This is the closed waste vessel of a bench vacuum manifold. It carries every port. Heights are from the bench; x and y are from the vessel's centre.

- 20 port fittings stand upright: seven at y = −42 and seven at y = 42, faces at 99 mm; six at y = 0, staggered, faces at 121 mm. Pitch is 53 mm.
- Their 1/8-27 NPT shanks, 9.99 mm at the tip, go 7 mm in. Hexagons are 12.4 mm across corners.
- A 1/4-18 NPT hose fitting, 13.25 mm at the tip and 9 mm in, sits at x = −201.6, height 110, pointing outward and 33° up.
- A rubber stopper, 17 to 13 mm over 25 mm, enters 15 mm at x = 205.5, height 22, its outer end pointing 33° down.
- Hold 2 L below 92 mm.
- Survive 95 kPa of vacuum for hours at 40 °C.
- Resist buffers, ethanol and bleach.
- Stand on a 10° slope.
- Stay within 470 × 130 mm.
- 1,500 a year.

External pressure decides the shape. A drum of 114 mm diameter with a 6.5 mm wall buckles, as a long tube, at about 105 kPa when creep has cut the modulus to 200 MPa; 5 mm would give 46 kPa. Polyethylene resists the liquids. Rotational moulding makes the closed form in one piece at 1,500 a year.

The mould parts along the upright mid-plane, so everything must draw sideways. Each outer port gets a level pad, half sunk as a pocket and half standing out as a boss that tapers 3.5°. The middle pads are low, with 40° sides. Both ends are cones whose faces are square to the hose fitting and stopper.

Two hollow feet, 108 mm across, stop the drum from rolling. Below 92 mm it holds about 2.9 L.

The holes are drilled after moulding. Straight threads of 10.24 and 13.62 mm leave both taper shanks 0.19 mm tight at the face. The drain is 14 mm, narrower than the stopper there, so its rim squeezes the rubber; its mouth is countersunk. A raised frame stands on each side.

The model, in CadQuery:

```python
"""Body."""

from math import cos, radians, tan
import cadquery as cq

BODY_R, BODY_L, AXIS_Z = 57, 420, 63
WALL, INNER_BLEND = 6.5, 4.5
END_FLAT_R, END_ANGLE, END_BLEND = 34, 33, 6
FOOT_X, FOOT_R, FOOT_FLARE, FOOT_H, FOOT_EDGE, FOOT_BLEND = 133, 54, 7, 50, 2, 2
PITCH, ROW_Y, ROW_PORTS = 53, 42, 7
PAD_Z, PAD_R, PAD_TAPER, PAD_H, PAD_EDGE = AXIS_Z + 36, 15.5, 3.5, 34, 2.5
POCKET_R, POCKET_DRAFT, POCKET_BLEND = 16, 5, 2
TOP_PAD_Z, TOP_PAD_R, TOP_PAD_DRAFT, TOP_PAD_EDGE = AXIS_Z + 58, 12, 40, 2
FRAME_L, FRAME_H, FRAME_BAR, FRAME_PROUD, FRAME_EDGE = 110, 30, 3, 1.5, 1
OUTLET_R = 47
DRAIN_R, DRAIN_D = 41, 14  # high enough for the stopper to come straight out above the bench
LEAD_IN = 0.5
SHANK_D = 10.24
PIPE_D = 13.62
ROW_X = [PITCH * (i - (ROW_PORTS - 1) / 2) for i in range(ROW_PORTS)]
FRONT_ROW = [cq.Location((x, -ROW_Y, PAD_Z)) for x in ROW_X]
MIDDLE_ROW = [cq.Location((x + PITCH / 2, 0, TOP_PAD_Z)) for x in ROW_X[:-1]]
BACK_ROW = [cq.Location((x, ROW_Y, PAD_Z), (0, 0, 1), 180) for x in ROW_X]
PORTS = FRONT_ROW + MIDDLE_ROW + BACK_ROW
END_SLOPE = tan(radians(END_ANGLE))
OUTLET = cq.Location(
    (-BODY_L / 2 + (OUTLET_R - END_FLAT_R) * END_SLOPE, 0, AXIS_Z + OUTLET_R), (0, 1, 0), END_ANGLE - 90
)
DRAIN = cq.Location(
    (BODY_L / 2 - (DRAIN_R - END_FLAT_R) * END_SLOPE, 0, AXIS_Z - DRAIN_R), (0, 1, 0), END_ANGLE + 90
)


def placed(shape, places):
    """A copy of the shape at each of the places."""
    return cq.Workplane().newObject([shape.val().moved(place) for place in places])


def new_edges(body, *parts):
    """The edges of body where its parts meet, which lie on no edge of the parts themselves."""
    old = cq.Compound.makeCompound([edge for part in parts for edge in part.edges().vals()])

    def is_new(edge):
        # off the middle, where a part's seam may cross the edge
        point = cq.Vertex.makeVertex(*edge.positionAt(0.4).toTuple())
        return old.distance(point) > 0.01

    return body.edges().filter(is_new)


def rounded_cone(radius, height, taper, edge, inset):
    """A cone on z = 0 with a rounded base, which narrows upward by taper; inset draws its base and side in."""
    slope = tan(radians(taper))
    base = radius - inset / cos(radians(taper)) - inset * slope
    cone = cq.Workplane(
        obj=cq.Solid.makeCone(base, base - height * slope, height, cq.Vector(0, 0, inset), cq.Vector(0, 0, 1))
    )
    if edge > inset:
        cone = cone.faces("<Z").edges().fillet(edge - inset)
    return cone


def drum(inset=0):
    """The drum with its feet, pockets and pads; with inset, the chamber inside it, or a shell round it if that is negative."""
    shoulder = BODY_L / 2 - (BODY_R - END_FLAT_R) * END_SLOPE - inset * tan(radians(45 - END_ANGLE / 2))
    flat_r = END_FLAT_R - inset * tan(radians(END_ANGLE / 2))
    end_x, radius = BODY_L / 2 - inset, BODY_R - inset
    foot = rounded_cone(FOOT_R, FOOT_H, FOOT_FLARE, FOOT_EDGE, inset)
    pocket = rounded_cone(POCKET_R, PAD_H, -POCKET_DRAFT, PAD_EDGE, -inset).rotate((0, 0, 0), (0, 0, 1), 90)
    pad = rounded_cone(PAD_R, PAD_H, PAD_TAPER, PAD_EDGE, inset).rotate((0, 0, 0), (1, 1, 0), 180)
    top_pad = rounded_cone(TOP_PAD_R, WALL, -TOP_PAD_DRAFT, TOP_PAD_EDGE, inset).rotate((0, 0, 0), (1, 0, 0), 180)

    body = (
        cq.Workplane("XY", origin=(0, 0, AXIS_Z))
        .polyline([
            (-end_x, 0), (-end_x, -flat_r), (-shoulder, -radius),
            (shoulder, -radius), (end_x, -flat_r), (end_x, 0),
        ])
        .close()
        .revolve(360, (0, 0, 0), (1, 0, 0))
    )
    if not inset:
        body = body.edges("%CIRCLE").fillet(END_BLEND)

    feet = placed(foot, [cq.Location((-FOOT_X, 0, 0)), cq.Location((FOOT_X, 0, 0))])
    footed = body.union(feet)
    if inset >= 0:
        footed = new_edges(footed, body, feet).fillet(FOOT_BLEND + inset)

    pockets = placed(pocket, FRONT_ROW + BACK_ROW)
    pocketed = footed.cut(pockets)
    if not inset:
        pocketed = new_edges(pocketed, footed, pockets).fillet(POCKET_BLEND)

    pads = placed(pad, FRONT_ROW + BACK_ROW)
    padded = pocketed.union(pads)
    if inset > 0:
        padded = (
            new_edges(padded, pocketed, pads)
            .filter(lambda e: 0 <= e.Center().z <= PAD_Z - inset - 1)
            .fillet(INNER_BLEND)
        )
    return padded.union(placed(top_pad, MIDDLE_ROW))


def body_form():
    """The body's outside: the drum with a raised label frame on each side."""
    window = (
        cq.Workplane("XZ")
        .rect(FRAME_L - 2 * FRAME_BAR, FRAME_H - 2 * FRAME_BAR)
        .extrude(2 * BODY_R)
        .edges("|Y")
        .fillet(0.5)
    )
    axis_start = cq.Workplane("YZ", origin=(-BODY_L / 2, 0, 0))
    frame = (
        cq.Workplane("XZ")
        .rect(FRAME_L, FRAME_H)
        .extrude(2 * BODY_R)
        .edges("|Y")
        .fillet(FRAME_BAR + 0.5)
        .cut(window)
        .intersect(axis_start.circle(BODY_R + FRAME_PROUD).extrude(BODY_L))
        .faces("<Y")
        .edges()
        .fillet(FRAME_EDGE)
        .cut(axis_start.circle(BODY_R - FRAME_PROUD).extrude(BODY_L))
    )
    frame = frame.mirror("XZ", union=True)  # the rear frame
    return drum().union(frame.translate((0, 0, AXIS_Z)))


form, chamber = body_form(), drum(WALL)
part = form.cut(chamber)
for places, d in ((PORTS, SHANK_D), ([OUTLET], PIPE_D), ([DRAIN], DRAIN_D)):
    part = part.cut(placed(cq.Workplane().cylinder(3 * WALL, d / 2), places))
lead_in = cq.Workplane(obj=cq.Solid.makeCone(DRAIN_D / 2, DRAIN_D / 2 + 1, 1))
part = part.cut(placed(lead_in, [DRAIN * cq.Location((0, 0, -LEAD_IN))]))

result = part
```
